A battery switch needs its fixed, springy half, 5,000 a year. It is held under a flat plastic face by a 2 mm rivet with a 4 mm head, which is the origin here, seen from above. A steel knife 0.3 mm thick and 3 mm wide slides on the same face. It turns about x 8.7, y −4.0 and reaches 6 mm from there; when on, it points at 232 degrees from x, having arrived clockwise through a quarter turn.

The knife should be pressed with 1 to 2 N, at 0.5 A and briefly 2.3 A. A plastic fence at x −2.4, parallel to y, is there to stop the part from turning. A 1.3 mm lead is soldered on before riveting, and there is free room for the joint on the negative y side, next to the fence.

The part must conduct, spring and take solder, which phosphor bronze does. It is stamped from 0.25 mm strip, then nickel-plated.

A tongue 2.6 mm wide and 9.4 mm long points at the knife's end position, 32 degrees off the fence's line. The knife comes in from the tongue's free end and lifts it by its own 0.3 mm, about 6.1 mm beyond the rivet's head. The force is 3 × 110,000 × 0.0034 × 0.3 / 6.1³ = 1.5 N. The bending stress is 1.5 × 110,000 × 0.25 × 0.3 / 6.1² = 330 MPa, which hard strip stands.

The tongue's end is a lip turned 25 degrees away from the face, so the knife wedges in under it and doesn't butt against the edge.

The eye is a 4.8 mm square. Its straight side lies along the fence and sets the tongue's direction. The solder tag runs on from that side, 2.2 mm wide with a 0.9 mm hole for the lead, and a fork parts it from the tongue so that the joint doesn't stiffen the spring.

The model, in FreeCAD:

```python
"""Switch contact. The knife wedges in under its tongue, led by the bent lip.

The origin is the rivet's centre on the plastic face, z up, but the tongue is drawn along -y. Turned 32 degrees anticlockwise, seen from above, the part lies as in the brief, with its straight side along the fence.
"""

import math
import FreeCAD as App
import Part
from FreeCAD import Vector

EYE_HOLE = 2.1
LEAF_T = 0.25
LEAF_SLANT = 32
LEAF_EYE, LEAF_W, LEAF_TAG, LEAF_TAG_W, LEAF_FORK = 4.8, 2.6, 5.1, 2.2, 4
LEAF_TONGUE = 9.4
LEAF_LIP = 1.6
LEAF_LIP_TURN = 25
LEAF_BEND_R = 2 * LEAF_T


def fillet_polyline(points, radius):
    """The edges of an open polyline, with its inner corners rounded."""
    edges, start = [], points[0]
    for before, corner, after in zip(points, points[1:], points[2:]):
        u, v = (before - corner).normalize(), (after - corner).normalize()
        half = u.getAngle(v) / 2
        reach = radius / math.tan(half)
        middle = corner + (u + v).normalize() * (radius / math.sin(half) - radius)
        edges.append(Part.LineSegment(start, corner + u * reach).toShape())
        edges.append(Part.Arc(corner + u * reach, middle, corner + v * reach).toShape())
        start = corner + v * reach
    edges.append(Part.LineSegment(start, points[-1]).toShape())
    return edges


def leaf_outline(tongue):
    """The switch contact in the flat: a tongue of this length along -y, and a square eye and solder tag that lie askew to it."""
    eye, w, tag, slant = LEAF_EYE / 2, LEAF_W / 2, LEAF_TAG + LEAF_TAG_W / 2, math.radians(LEAF_SLANT)
    turn = App.Rotation(Vector(0, 0, 1), -LEAF_SLANT)
    askew = lambda x, y: turn.multVec(Vector(x, y, 0))
    shoulder, fork = (eye - w * math.cos(slant)) / math.sin(slant), (LEAF_FORK - w * math.sin(slant)) / math.cos(slant)
    rim = [(eye, eye), (-eye, eye), (-eye, -tag), (LEAF_TAG_W - eye, -tag), (LEAF_TAG_W - eye, -LEAF_FORK)]
    points = [Vector(w, -tongue, 0), Vector(w, -shoulder, 0), *[askew(*p) for p in rim], Vector(-w, -fork, 0), Vector(-w, -tongue, 0)]
    edges = fillet_polyline(points, radius=0.5)
    edges.append(Part.LineSegment(points[-1], points[0]).toShape())
    eye_hole = Part.makeCircle(EYE_HOLE / 2)
    tag_hole = Part.makeCircle(0.45, askew(LEAF_TAG_W / 2 - eye, -LEAF_TAG))
    return Part.makeFace([Part.Wire(edges), Part.Wire(eye_hole), Part.Wire(tag_hole)], "Part::FaceMakerBullseye")


leaf = leaf_outline(LEAF_TONGUE).extrude(Vector(0, 0, -LEAF_T))
end = min(leaf.Faces, key=lambda f: f.CenterOfMass.y)
bend_centre, bend_axis = Vector(0, -LEAF_TONGUE, -LEAF_T - LEAF_BEND_R), Vector(1, 0, 0)
bend = end.revolve(bend_centre, bend_axis, LEAF_LIP_TURN)
lip_turn = math.radians(LEAF_LIP_TURN)
lip = end.rotated(bend_centre, bend_axis, LEAF_LIP_TURN).extrude(Vector(0, -math.cos(lip_turn), -math.sin(lip_turn)) * LEAF_LIP)

result = leaf.multiFuse([bend, lip]).removeSplitter()
Part.show(result)
```
